A wafer-handling unit of 18.7 kg stands on its host's deck on four adjustable feet, of which this is one; 240 are needed a year. It works in an M20 × 1 thread through the unit's 15 mm thick aluminium base, on an axis 16 mm from two of the base's edges, and must let that corner be set over at least 2 mm of height without reaching past those edges. The host's M8 bolt passes down through its middle with a 16 mm washer under the head and pulls it onto the deck with at most 22 kN, in clean air at 20 to 25 °C.

The foot has to set the height of one corner and still let an M8 bolt clamp the unit down. It is turned from C45 bar and nickel-plated, since bare steel would rust.

- **Way through:** a 10 mm bore leaves the bolt 1 mm all round. A recess 18 mm wide and 2 mm deep holds the washer.
- **Travel:** the shank is 18 mm long, so 3 mm stands out below the 15 mm base when the head is down.
- **Turning:** the bolt fills the middle, so the screw is turned from the side by a pin in one of eight 3.2 mm holes. From one hole to the next, the 1 mm pitch gives 0.125 mm.
- **Head:** at 29 mm across, it stays 1.5 mm inside the base's edges.
- **Strength:** the thread relief is the weakest ring, 18.6 mm outside and 10 mm inside, or 193 mm². It bears 22 000 / 193 = 114 MPa.

CAD program (build123d, mm):

```python
"""Levelling screw."""

from math import cos, radians, sin
from build123d import *

CUT = Mode.SUBTRACT


def polar(radius, angle, *height):
    return (radius * cos(radians(angle)), radius * sin(radians(angle)), *height)


PITCH = {2: 0.4, 2.5: 0.45, 3: 0.5, 4: 0.7, 5: 0.8, 6: 1}
FINE_PITCH = 1
LEVELLER_HEAD, LEVELLER_HIGH, LEVELLER_THREAD, LEVELLER_LONG, LEVELLER_BORE = 29, 7, 20, 18, 10
LEVELLER_RECESS, LEVELLER_SEAT, LEVELLER_TOMMY, TOMMY_ANGLES = 18, 5, (3.2, 3.5), range(0, 360, 45)


def outline(corners):
    """A polygon; a third number rounds that corner."""
    with BuildSketch() as sketch:
        with BuildLine():
            Polyline([c[:2] for c in corners], close=True)
        make_face()
        for x, y, radius in (c for c in corners if len(c) == 3):
            fillet(sketch.vertices().sort_by_distance((x, y, 0))[0], radius)
    return sketch.sketch


def turned(profile, mode=Mode.ADD):
    """Revolves (diameter, z) corners about z."""
    revolve(Plane.XZ * outline([(d / 2, *rest) for d, *rest in profile]), Axis.Z, mode=mode)


def rounds(starts, way, d, length, mode=Mode.ADD):
    with Locations(*[Plane(start, z_dir=way) for start in starts]):
        Cylinder(d / 2, length, align=(Align.CENTER, Align.CENTER, Align.MIN), mode=mode)


def drill(starts, way, d, depth):
    rounds(starts, way, d, depth, CUT)


def stud(d, shoulder, tip, pitch=None):
    """Corners of a turned thread, from its relief at the shoulder to its chamfered tip."""
    pitch, way = pitch or PITCH[d], 1 if tip > shoulder else -1
    root, relief = d - 1.4 * pitch, shoulder + way * 2 * pitch
    return [(root, shoulder), (root, relief), (d, relief), (d, tip - way * 0.7 * pitch), (root, tip)]


with BuildPart() as p:
    turned([(LEVELLER_BORE, LEVELLER_SEAT), (LEVELLER_RECESS, LEVELLER_SEAT), (LEVELLER_RECESS, LEVELLER_HIGH), (LEVELLER_HEAD - 1, LEVELLER_HIGH), (LEVELLER_HEAD, LEVELLER_HIGH - 0.5),
            (LEVELLER_HEAD, 0), *stud(LEVELLER_THREAD, 0, -LEVELLER_LONG, FINE_PITCH), (LEVELLER_BORE, -LEVELLER_LONG)])
    for angle in TOMMY_ANGLES:
        drill([polar(LEVELLER_HEAD / 2, angle, LEVELLER_HIGH / 2)], polar(-1, angle, 0), *LEVELLER_TOMMY)

result = p.part
```
